A hand slide trims the torch on our welding manipulator. Design the cap at its crank end: it guides the lead screw, stops the runner and supports the screw's thrust block.

The slide body's end is 154 mm wide and 42 mm deep. Datum: that end face, on the screw's axis, 27 mm from the body's back. M6 threads lie 68 mm to either side. Between them the body is open, 90 mm wide.

Going outward, the screw carries:
- a thrust bearing, 24 mm in diameter, from 0.5 to 8.0 mm
- a disc spring, 20 mm in diameter, 0.95 mm high as fitted, pressing with 730 N
- a plain bush, 10 x 12 x 8 mm.

The thrust block stands on 3 mm spacers on your cap, with M5 screws 20 mm to either side. Weight and drag load it with about 690 + 650 N. Flux dust; two per machine, 60 a year.

Bearing, spring and bush lie in line, so the cap must be thick in the middle only. It is 18 mm there: 8.95 mm to the spring's seat and 8 mm for the bush, with 1 mm left over. The ends are 10 mm thick, which sinks the M6 heads flush and leaves 4 mm under them.

It is milled from 6061-T6 plate and anodised. The outline is cut on edge, then the stepped bore from the inner side.

- **Bore 24.2 mm, 8.35 mm deep, then 20.4 mm to 8.95 mm.** The first guides the bearing, the second the spring. The first ends 0.6 mm short of the spring's seat, so that the bearing rests on the spring and not on the shoulder.
- **Outline 154 x 42 mm.** It covers the body's whole end and gives the runner a firm stop.
- **M5 threads, 40 mm apart.** The cap spans the 90 mm opening. Beside the bore, 1340 N bends it with 670 x 25 / (17.8 x 18²/6) = 17 N/mm².

CAD program (build123d, mm):

```python
"""Crank cap. z = 0 is the body's end face, and z points outward; x = 0 is the body's back, so the screw's axis lies at x = 27."""

from build123d import *

CLEAR = {4: 4.5, 5: 5.5, 6: 6.6, 8: 9, 10: 11, 12: 13.5, 16: 17.5}
SLIDE_L = 365
SLIDE_W = 154
SLIDE_T = 42
SCREW_AXIS = 27
SCREW_COLLAR = (362, SLIDE_L + 0.5)
SLIDE_CAP_SCREWS, THRUST_SCREWS = ([(SCREW_AXIS, s * y) for s in (-1, 1)] for y in (68, 20))
CRANK_CAP_T = 18
CRANK_CAP_END = 10
CRANK_CAP_SEAT = 4
THRUST_BEARING = (10, 24, 7.5)
CRANK_WASHER_H = 0.95
CRANK_WASHER_SEAT = SCREW_COLLAR[1] - SLIDE_L + THRUST_BEARING[2] + CRANK_WASHER_H
INNER_BEARING_SEAT = CRANK_WASHER_SEAT - 0.6
CUT = Mode.SUBTRACT
FACING = {"+Z": Rot(0, 0, 0), "-Z": Rot(180, 0, 0), "+X": Rot(0, 90, 0), "-X": Rot(0, -90, 0), "+Y": Rot(-90, 0, 0), "-Y": Rot(90, 0, 0)}


def facing(way, x=0, y=0, z=0):
    """A place whose own z points that way."""
    return Pos(x, y, z) * FACING[way]


def ends(span):
    return tuple(sorted(span)) if isinstance(span, tuple) else (-span / 2, span / 2)


def pad(axis, sketch, span, mode=Mode.ADD):
    """Extrudes a sketch over a span of the axis."""
    low, high = ends(span)
    plane = {"X": Plane.YZ.offset(low), "Y": Plane.XZ.offset(-high), "Z": Plane.XY.offset(low)}[axis]
    extrude(plane * sketch, amount=high - low, dir=plane.z_dir, mode=mode)


def rod(axis, d, span, *spots, mode=Mode.ADD):
    low, high = ends(span)
    with Locations(*[facing("+" + axis, *point(axis, (low + high) / 2, spot)) for spot in spots or [(0, 0)]]):
        Cylinder(d / 2, high - low, mode=mode)


def point(axis, along, spot):
    k = "XYZ".index(axis)
    return [*spot[:k], along, *spot[k:]]


def hole(axis, d, span, *spots):
    rod(axis, d, span, *spots, mode=CUT)


def rounded(*corners):
    """An outline of corners (u, v), or (u, v, radius) where they are round."""
    with BuildSketch() as outline:
        Polygon(*[corner[:2] for corner in corners], align=None)
        for u, v, r in (corner for corner in corners if len(corner) == 3):
            fillet(outline.vertices().sort_by_distance((u, v, 0))[0], r)
    return outline.sketch


half = [(SLIDE_W / 2, 0), (SLIDE_W / 2, CRANK_CAP_END), (50, CRANK_CAP_END, 10), (32, CRANK_CAP_T)]
with BuildPart() as cap:
    pad("X", rounded(*half, *[(-y, *rest) for y, *rest in reversed(half)]), (0, SLIDE_T))
    hole("Z", 12, (0, CRANK_CAP_T), (SCREW_AXIS, 0))
    hole("Z", 20.4, (0, CRANK_WASHER_SEAT), (SCREW_AXIS, 0))
    hole("Z", THRUST_BEARING[1] + 0.2, (0, INNER_BEARING_SEAT), (SCREW_AXIS, 0))
    hole("Z", CLEAR[6], (0, CRANK_CAP_T), *SLIDE_CAP_SCREWS)
    hole("Z", 11, (CRANK_CAP_SEAT, CRANK_CAP_T), *SLIDE_CAP_SCREWS)
    hole("Z", 5, (0, CRANK_CAP_T), *THRUST_SCREWS)

result = cap.part
```
